Each side of the robot has a camera in a small moulded ASA pod, and this piece closes the pod's mouth and carries the camera. We need 2,000 a year.

The mouth is flat, leans 25 degrees so that the camera looks slightly down, and has a straight foot and a round arch. It is about 50 mm wide at the foot and 47 high; the pod's drawing gives the exact line. Heights below are from the foot, on the centre line.

The camera fixes to your back face. Its round nose, 6.8 mm across and 2 mm long, is at 34.5. Its sensor window, 21.8 x 12.8 mm and 1 mm high, is centred at 10.5. Neither may be covered, and the nose must not stand out where a hand or branch can hit it. Expect rain and sun.

A plate that is glued into an ASA pod is best made of ASA too: one adhesive suits both, and they move together in the heat. It is moulded flat, in a dark colour.

The nose sets the thickness. At 2.5 mm the plate covers its 2 mm length and leaves the lens 0.5 mm below the surface. At the plate's back edge the outline follows the mouth with 0.1 mm of clearance, enough for glue. But the plate's edge runs square to its face, and the pod's roof runs about 32 degrees outward from that, so at the top of the arch the gap opens to about 1.7 mm at the front. A thin cement would not bridge it: use a gap-filling glue for ASA, and fill this groove along the whole arch to keep the rain out.

There are two openings. The nose has a 7 mm hole, which flares to 10 mm through the outer 1 mm. The sensor has a window of 22 x 13 mm with 1.5 mm corners, 0.1 mm clear all round. The window's lower edge leaves a 4 mm strip above the foot. All openings run straight through the plate, so a simple two-part mould makes them. The shape is symmetrical, and one mould serves both sides.

The part in CadQuery (millimetres):

```python
"""Pod face. Its back is z = 0. Heights (y) count from 2.5 below its foot, so they are 2.5 more than the brief's."""

import math
import cadquery as cq

AFT = (-1, 0, 0)
POD_X, POD_WALL, POD_LEAN = 83, 2.5, 25
POD_FOOT = (258.5, 148.5)  # origin of the mouth's plane, in the robot's y (outward) and z (up); the plate's foot lies 2.5 further up the slope
POD_ROWS = [(186, 15, 166), (200, 23, 179), (222, 27.5, 188), (252, 29, 194), (290, 29, 199)]  # y, half width, top
POD_LENS, POD_LENS_D, POD_WINDOW, POD_WINDOW_SIZE = 37, 7, 13, (22, 13)


def corners(points):
    """Each corner of an outline: its place, its radius, and the directions in and out."""
    spots = [cq.Vector(x, y) for x, y, _ in points]
    for k, (_, _, r) in enumerate(points):
        yield spots[k], r, (spots[k] - spots[k - 1]).normalized(), (spots[(k + 1) % len(spots)] - spots[k]).normalized()


def inset(points, by):
    """An anticlockwise outline, moved inward."""
    moved = []
    for p, r, a, b in corners(points):
        q = p + cq.Vector(-a.y - b.y, a.x + b.x) * (by / (1 + a.dot(b)))
        moved.append((q.x, q.y, r and max(r - math.copysign(1, a.cross(b).z) * by, 0.5)))
    return moved


def outline(y, points):
    """The closed wire at y through the corners (x, z), rounded by their radii. The first corner is sharp."""
    first, *others = corners(points)
    wire = cq.Workplane("XZ", origin=(0, y, 0)).moveTo(first[0].x, first[0].y)
    for p, r, a, b in others:
        half = math.acos(max(-1, min(1, a.dot(b)))) / 2
        reach = r * math.tan(half)
        start = p - a * reach
        wire = wire.lineTo(start.x, start.y)
        if r:
            middle = p + (b - a).normalized() * (r / math.cos(half) - r)
            end = p + b * reach
            wire = wire.threePointArc((middle.x, middle.y), (end.x, end.y))
    return wire.close().val()


POD_FACE = cq.Plane(
    origin=(POD_X, *POD_FOOT),
    xDir=AFT,
    normal=(0, math.cos(math.radians(POD_LEAN)), -math.sin(math.radians(POD_LEAN))),
)


def pod_form(wall=0):
    arches = []
    for y, w, top in POD_ROWS:
        arch = [(POD_X - w, 130, 0), (POD_X + w, 130, 0), (POD_X + w - 5, top, w - 5.5), (POD_X - w + 5, top, w - 5.5)]
        arches.append(outline(y + wall * (y == POD_ROWS[0][0]), inset(arch, wall)))
    return cq.Solid.makeLoft(arches, False)


seat = cq.Workplane(POD_FACE).workplane(offset=-POD_WALL - 0.5)
section = cq.Face.makeFromWires(seat.rect(200, 200).val())
mouth = pod_form(POD_WALL + 0.1).intersect(section).clean().Faces()[0].moved(cq.Location(seat.plane).inverse)

below_foot = cq.Workplane(origin=(0, 2.5 - 100, 0)).box(200, 100, 20, centered=(True, False, True))
lens = cq.Workplane(origin=(0, POD_LENS, 0)).circle(POD_LENS_D / 2).extrude(POD_WALL)
lens_cone = cq.Workplane(
    obj=cq.Solid.makeCone(POD_LENS_D / 2, POD_LENS_D / 2 + 1.5, 1, cq.Vector(0, POD_LENS, POD_WALL - 1))
)
window = cq.Workplane(origin=(0, POD_WINDOW, 0)).rect(*POD_WINDOW_SIZE).extrude(POD_WALL).edges("|Z").fillet(1.5)

face = (
    cq.Workplane(obj=cq.Solid.extrudeLinear(mouth, cq.Vector(0, 0, POD_WALL)))
    .cut(below_foot)
    .cut(lens)
    .cut(window)
    .cut(lens_cone)
)

result = face
```
